- Stands on the base of a wafer lift. It carries two upright guide bars behind it and shelters pneumatics in front.
- Datum: base surface, rear plane of the bars' seat, middle of the length.
- Base: M6 threads at ±91 mm, 19 and 46 mm in front; 4 mm dowels at ±55 mm, 32.5 mm in front.
- Guide bars, 116 mm long: M5 threads at ±101.5 mm, at heights 21, 64 and 107 mm; 3 mm dowels at heights 12 and 116 mm.
- Inside: a circuit board 104 mm high, a valve reaching 94 mm above the base, a manifold and a vacuum switch, all fitted from the front.
- On top: a vacuum block with two fittings pointing down, 38 and 16 mm left and 52.5 mm in front.
- From behind: sensor leads to the circuit board, in a grommet for a 12 mm hole, 12 mm left and 68 mm above the base.
- Load: about 4 N m in the bars' plane; the lifted weight goes elsewhere.
- The bars must stand square to the base.
- Cleanroom; 60 a year.

The bars need an upright wall, the base a foot, and the vacuum block a roof. A channel open to the front gives all three, and leaves the pneumatics within reach. It is 215 mm long, 60 mm deep and 128 mm high, with 116 mm clear inside for the 104 mm board.

A sawn length of 6063 extrusion brings the shape with it. Extrusions are not square enough to guide a lift, so the foot is milled first and the back of the web is then faced square to it. The bars' dowel holes are reamed in that second set-up.

Walls of 6 mm give the M3 screws of the pneumatics 4 to 5 mm of thread without nuts. Two 10.5 mm holes in the roof pass the hose fittings. The web also has a 12 mm hole near its middle and a 2 mm hole near its right end.

The model, in build123d:

```python
"""Channel."""

import math
from functools import cache
from typing import NamedTuple
from build123d import *

UP = Vector(0, 0, 1)
FRONT, BACK = Vector(0, -1, 0), Vector(0, 1, 0)
RIGHT = Vector(1, 0, 0)
BOTH = (-1, 1)
CUT = Mode.SUBTRACT
CAP = "ISO4762"
PAN = "ISO7045"
SUNK = "ISO10642"
PITCH = {2: 0.4, 2.5: 0.45, 3: 0.5, 4: 0.7, 5: 0.8, 6: 1, 10: 1}
CLEARANCE = {2: 2.4, 2.5: 2.9, 3: 3.4, 4: 4.5, 5: 5.5, 6: 6.6}
COUNTERBORE = {3: 6, 4: 8, 5: 9.5, 6: 11}
WASHER = {3: (3.2, 7, 0.5), 4: (4.3, 9, 0.8), 5: (5.3, 10, 1), 6: (6.4, 12, 1.6)}
DOWEL_PRESS, DOWEL_PLAY, REAM_STOCK = 0.02, 0.03, 0.2
BOARD_T = 1.6


class Screws(NamedTuple):
    """A set of like screws. seats: where heads or washers bear; out: the way the heads face; grip: from there to the tapped piece."""

    kind: str
    m: float
    length: float
    out: Vector
    seats: list
    grip: float
    washer: bool = False

    @property
    def lift(self):
        return WASHER[self.m][2] if self.washer else 0


class Dowels(NamedTuple):
    """ISO 2338 pins, two to a joint that they locate. seats: on its face; out and proud: the way and how far they stand out of the piece that holds them."""

    out: Vector
    seats: list
    d: float = 4
    length: float = 10
    proud: float = 5

    @property
    def tight(self):
        return round(self.d - DOWEL_PRESS, 2)

    @property
    def free(self):
        return round(self.d + DOWEL_PLAY, 2)


def facing(way, points):
    """A place at each point, with its z along way."""
    return [Location(Plane(Vector(p), x_dir=BACK if abs(way.X) > 0.99 else RIGHT - way * way.X, z_dir=way)) for p in points]


def moved(points, by):
    return [Vector(p) + by for p in points]


def spot(place, *point):
    return (place * Pos(*point)).position


PAD_Z = 32
CHANNEL_L, CHANNEL_W, CHANNEL_H, CHANNEL_T, CHANNEL_R, CHANNEL_TIP_R = 215, 60, 128, 6, 3, 0.8
CHANNEL_AT = Vector(0, -15, PAD_Z)
WEB_Y, SHELF_Z, ROOF_Z = CHANNEL_AT.Y - CHANNEL_T, PAD_Z + CHANNEL_T, PAD_Z + CHANNEL_H
CHANNEL_SCREWS = Screws(CAP, 6, 16, UP, [(91 * s, y, SHELF_Z) for s in BOTH for y in (-61, -34)], CHANNEL_T, True)
CHANNEL_DOWELS = Dowels(UP, [(55 * s, -47.5, PAD_Z) for s in BOTH])
WEB_HOLE_AT, WEB_HOLE_D = Vector(98, WEB_Y, 131.5), 2
MANIFOLD_AT = Vector(54, -47.5, SHELF_Z)
MANIFOLD = (74, 12, 13)
MANIFOLD_SCREWS = Screws(CAP, 3, 18, UP, moved([(33 * s, 0, MANIFOLD[2]) for s in BOTH], MANIFOLD_AT), MANIFOLD[2])
VALVE_AT = Vector(-56, -54.5, 45)
VALVE_FOOT_T = 1.2
VALVE_FOOT_SCREWS = Screws(CAP, 3, 6, UP, [(VALVE_AT.X + 22.5 * s, VALVE_AT.Y, SHELF_Z + VALVE_FOOT_T) for s in BOTH], VALVE_FOOT_T, True)
SWITCH_AT, SWITCH = Vector(71.5, WEB_Y, 84), (24, 14, 25)
SWITCH_SCREWS = Screws(PAN, 2.5, 20, FRONT, moved([(9 * s, -SWITCH[1], 9.5 * s) for s in BOTH], SWITCH_AT), SWITCH[1])
JUNCTION_AT = Vector(-21, -67.5, ROOF_Z)
JUNCTION = (50, 13, 12)
ROOF_HOLE = 10.5
JUNCTION_IN, JUNCTION_SENSE = JUNCTION_AT + (-17, 0, 0), JUNCTION_AT + (5, 0, 0)
JUNCTION_SCREWS = Screws(CAP, 3, 16, UP, moved([(x, 0, JUNCTION[2]) for x in (15.5, 21.5)], JUNCTION_AT), JUNCTION[2])
BAR_Z = PAD_Z + CHANNEL_H / 2
BAR_SCREW_X, BAR_SCREW_PITCH = 101.5, 43
BAR_SCREWS = Screws(CAP, 5, 12, FRONT, [(s * BAR_SCREW_X, WEB_Y, BAR_Z + k * BAR_SCREW_PITCH) for s in BOTH for k in (-1, 0, 1)], CHANNEL_T, True)
BAR_DOWEL_OFF = 52
BAR_DOWELS = Dowels(BACK, [(i * BAR_SCREW_X, CHANNEL_AT.Y, BAR_Z + j * BAR_DOWEL_OFF) for i in BOTH for j in BOTH], d=3, length=8, proud=4.5)
BOARD_SPACER = 3
MAIN_BOARD_HOLES = [(10 * i, 48 * j) for i in BOTH for j in BOTH]
MAIN_BOARD_PLACE = facing(FRONT, [(15, WEB_Y - BOARD_SPACER, BAR_Z - 2)])[0]
MAIN_BOARD_SCREWS = Screws(PAN, 2.5, 10, FRONT, [spot(MAIN_BOARD_PLACE, x, y, BOARD_T) for x, y in MAIN_BOARD_HOLES], BOARD_T + BOARD_SPACER)
GROMMET_AT, GROMMET_D = Vector(-12, WEB_Y, 100), 12


def span(size, middle=0):
    return middle - size / 2, middle + size / 2


def disc(d, z0, z1, mode=Mode.ADD):
    with Locations((0, 0, (z0 + z1) / 2)):
        Cylinder(d / 2, abs(z1 - z0), mode=mode)


def outline(corners, plane=Plane.XY):
    """A sketch through corners (u, v) or (u, v, radius)."""
    clockwise = sum(a[0] * b[1] - a[1] * b[0] for a, b in zip(corners, corners[1:] + corners[:1])) < 0
    with BuildSketch(plane) as sketch:
        Polygon(*[c[:2] for c in (corners[::-1] if clockwise else corners)], align=None)
        for u, v, radius in (c for c in corners if len(c) > 2):
            fillet(sketch.vertices().sort_by_distance((u, v, 0))[0], radius)
    return sketch.sketch


def along_x(corners, xs, mode=Mode.ADD):
    extrude(outline(corners, Plane.YZ.offset(min(xs))), abs(xs[1] - xs[0]), dir=RIGHT, mode=mode)


def turned(profile, mode=Mode.ADD):
    revolve(outline(profile, Plane.XZ), Axis.Z, mode=mode)


@cache
def drill_shape(d, depth):
    with BuildPart() as tool:
        turned([(0, 0), (d / 2, 0), (d / 2, -depth), (0, -depth - 0.3 * d)])
    return tool.part


def bore(way, points, d, depth):
    """Flat-bottomed or through holes, from a face that looks along way."""
    with Locations(*facing(way, points)):
        disc(d, -depth, 0, CUT)


def drill(way, points, d, depth):
    with Locations(*facing(way, points)):
        add(drill_shape(d, depth), mode=CUT)


def tap(way, points, m, depth, through=False):
    bore(way, points, m, depth)
    if not through:
        drill(way, points, m - PITCH[m], depth + 2 * PITCH[m])


def ream(way, points, d, depth, pilot, beyond=0.5):
    bore(way, points, d, depth)
    drill(way, points, pilot, depth + beyond)


def pass_screws(screws, origin, sunk=0):
    """Clearance holes for a set of screws, counterbored up from their seats by sunk."""
    seats = moved(screws.seats, -origin)
    bore(screws.out, seats, CLEARANCE[screws.m], screws.grip)
    if sunk:
        bore(-screws.out, seats, COUNTERBORE[screws.m], sunk)
    if screws.kind == SUNK:
        drill_point = Align.CENTER, Align.CENTER, Align.MAX
        with Locations(*facing(screws.out, seats)):
            Cone(screws.m / 2, 1.12 * screws.m, 0.62 * screws.m, align=drill_point, mode=CUT)


def take_screws(screws, origin, through=0):
    """Tapped holes for a set of screws: blind, or through a wall that thick."""
    depth = through or math.ceil(2 * (screws.length - screws.lift - screws.grip + 1.5 * PITCH[screws.m])) / 2
    tap(screws.out, moved(screws.seats, -origin - screws.out * screws.grip), screws.m, depth, bool(through))


def pass_dowels(dowels, origin, through):
    bore(-dowels.out, moved(dowels.seats, -origin), dowels.free, through)


def take_dowels(dowels, origin):
    ream(dowels.out, moved(dowels.seats, -origin), dowels.tight, dowels.length - dowels.proud, dowels.d - REAM_STOCK)


def channel_section(stock=0):
    """Stock lies under the foot and behind the web, which are milled square to each other."""
    w, h, t, tip = CHANNEL_W, CHANNEL_H, CHANNEL_T, CHANNEL_TIP_R
    return [(stock, -stock), (stock, h), (-w, h, tip), (-w, h - t, tip), (-t, h - t, CHANNEL_R), (-t, t, CHANNEL_R), (-w, t, tip), (-w, -stock)]


with BuildPart() as channel:
    along_x(channel_section(), span(CHANNEL_L))
    for screws in (CHANNEL_SCREWS, BAR_SCREWS):
        pass_screws(screws, CHANNEL_AT)
    for screws in (MANIFOLD_SCREWS, VALVE_FOOT_SCREWS, SWITCH_SCREWS, JUNCTION_SCREWS, MAIN_BOARD_SCREWS):
        take_screws(screws, CHANNEL_AT, CHANNEL_T)
    bore(UP, moved([JUNCTION_IN, JUNCTION_SENSE], -CHANNEL_AT), ROOF_HOLE, CHANNEL_T)
    bore(FRONT, [GROMMET_AT - CHANNEL_AT], GROMMET_D, CHANNEL_T)
    bore(FRONT, [WEB_HOLE_AT - CHANNEL_AT], WEB_HOLE_D, CHANNEL_T)
    pass_dowels(CHANNEL_DOWELS, CHANNEL_AT, CHANNEL_T)
    take_dowels(BAR_DOWELS, CHANNEL_AT)

result = channel.part
```
